This upright wall behind a cleaning robot's bumper joins two frame sides (inner faces y = ±184 mm, M4 screws 14 mm behind its front face at z = 150, 340, 500) and backs the floor plate (top z = 93) against a wheel just ahead; z is from the floor. It carries shell screws at y ±165.5, z 271/290 and y ±160, z 350/528; bumper-pin bushes (9.5 mm holes) at y ±138, z 130/200, with sensor screws 20 mm outboard, 9 mm above and below; two boards (holes 120 × 140) about y ±102, z 440; a computer (70 × 90) about y 76, z 172; a LiDAR bracket at y ±16, z 226; and a tag reader at y 0, z 115/185. Cables pass at y 0, z 285; y 12, z 470; y −12, z 422; and y −70 to −95, z 150 to 170; a corner hit puts 230 N on one side's two pins, and 3,000 are needed yearly.

Nearly everything here is a hole in one flat wall, so I laser-cut it from 2 mm DC01 and fold a flange back along each side. At 3,000 a year a stamping die wouldn't pay, and a hole can still move without new tooling.

A corner hit puts 115 N on each pin, 46 mm from the frame side. The flange clamps that edge, so the sheet there sees up to 115 × 46 = 5.3 N m. Across the 70 mm between pins that is about 113 MPa, below the 140 MPa at which the softest DC01 yields.

The flanges reach 26 mm back and take pressed-in M4 nuts, since 2 mm is too thin to tap. The boards, LiDAR bracket and reader get pressed-in nuts too; shells and computer are screwed through plain holes. Three round-cornered windows pass the cables. The wall ends 4 mm above the floor plate, except for a tongue 160 mm wide that reaches down and backs the plate behind the wheel. Powder coat protects it.

The part in CadQuery (millimetres):

```python
"""Frame front."""

import math
import cadquery as cq

CLEAR, CLINCH = {3: 3.4, 4: 4.5, 5: 5.5, 6: 6.6}, {3: 4.2, 4: 5.4, 5: 6.4, 6: 8.7}
SHEET = 2
THICK = 3
BASE_Z = 90
BASE_TOP = BASE_Z + THICK
FRAME_Y = 186
FRAME_FRONT_X = 178
FRONT_TOP = 545
FRONT_SCREWS = [(164, z) for z in (150, 340, 500)]  # x, z in the frame's sides
FRONT_WINDOWS = [(-120, 120, 262, 325), (-26, 26, 362, 520), (-116, -46, 112, 232)]
SKIRT_POSTS = [(s * 165.5, z) for s in (1, -1) for z in (271, 290)]  # y, z
HOOD_POSTS = [(s * 160, z) for s in (1, -1) for z in (350, 528)]
BUMPER_POSTS, BUMPER_BUSH = [(s * 138, z) for s in (1, -1) for z in (130, 200)], (9.5, 6.6, 12)  # hole, bore, flange; the play lets the bumper cock
SWITCH_PITCH = 18
POWER_BOARD = (130, 150)
DRIVE_BOARD = (130, 150)
BOARD_EDGE = 5
POWER_BOARD_AT, DRIVE_BOARD_AT = (102, 440), (-102, 440)  # y, z on the frame's front
COMPUTER_AT = (76, 172)
COMPUTER_HOLES = (70, 90)
LIDAR_SCREWS = [(y, 226) for y in (-16, 16)]
RFID_Z = 150
RFID_PITCH = 70
BARRIER_BASE = 20
SIDES = (1, -1)


def span(x0, x1, y0, y1, z0, z1):
    """A block between two faces on each axis."""
    return cq.Workplane("XY", origin=(x0, y0, z0)).box(x1 - x0, y1 - y0, z1 - z0, centered=False)


def drilled(points, d):
    """Holes through the front wall, at y, z."""
    return cq.Workplane("YZ").workplane(offset=x - 4).pushPoints(points).circle(d / 2).extrude(8)


def window(y0, y1, z0, z1, r):
    """An opening with round corners in the front wall."""
    return span(x - 4, x + 4, y0, y1, z0, z1).edges("|X").fillet(r)


def corners(middle, length, width):
    return [(middle[0] + a * length / 2, middle[1] + b * width / 2) for a in SIDES for b in SIDES]


BOARD_SCREWS = [p for at, size in ((POWER_BOARD_AT, POWER_BOARD), (DRIVE_BOARD_AT, DRIVE_BOARD)) for p in corners(at, size[0] - 2 * BOARD_EDGE, size[1] - 2 * BOARD_EDGE)]

x, y = FRAME_FRONT_X - SHEET / 2, FRAME_Y - 1.5 * SHEET  # middle of the sheet
bottom = BASE_TOP + 2 * SHEET

# sheet bent to an inner radius of one thickness
outside = span(x - 25, x + SHEET / 2, -y - SHEET / 2, y + SHEET / 2, bottom, FRONT_TOP).edges("|Z and >X").fillet(2 * SHEET)
inside = span(x - 25, x - SHEET / 2, -y + SHEET / 2, y - SHEET / 2, bottom, FRONT_TOP).edges("|Z and >X").fillet(SHEET)
front = outside.cut(inside)
front = front.union(span(FRAME_FRONT_X - SHEET, FRAME_FRONT_X, -80, 80, BASE_TOP, BASE_TOP + 3 * SHEET))  # backs the base plate behind the front wheel

for size in FRONT_WINDOWS:
    front = front.cut(window(*size, 12))

front = (
    front
    .cut(drilled(SKIRT_POSTS + HOOD_POSTS + corners(COMPUTER_AT, *COMPUTER_HOLES), CLEAR[4]))
    .cut(drilled(BUMPER_POSTS, BUMPER_BUSH[0]))
    .cut(drilled(BOARD_SCREWS, CLINCH[3]))
    .cut(drilled(LIDAR_SCREWS + [(0, RFID_Z + s * RFID_PITCH / 2) for s in SIDES], CLINCH[4]))
    .cut(drilled([(py + math.copysign(BARRIER_BASE, py), z + s * SWITCH_PITCH / 2) for py, z in BUMPER_POSTS for s in SIDES], CLEAR[3]))
    .cut(cq.Workplane("XZ").pushPoints(FRONT_SCREWS).circle(CLINCH[4] / 2).extrude(FRAME_Y, both=True))
)

result = front
```
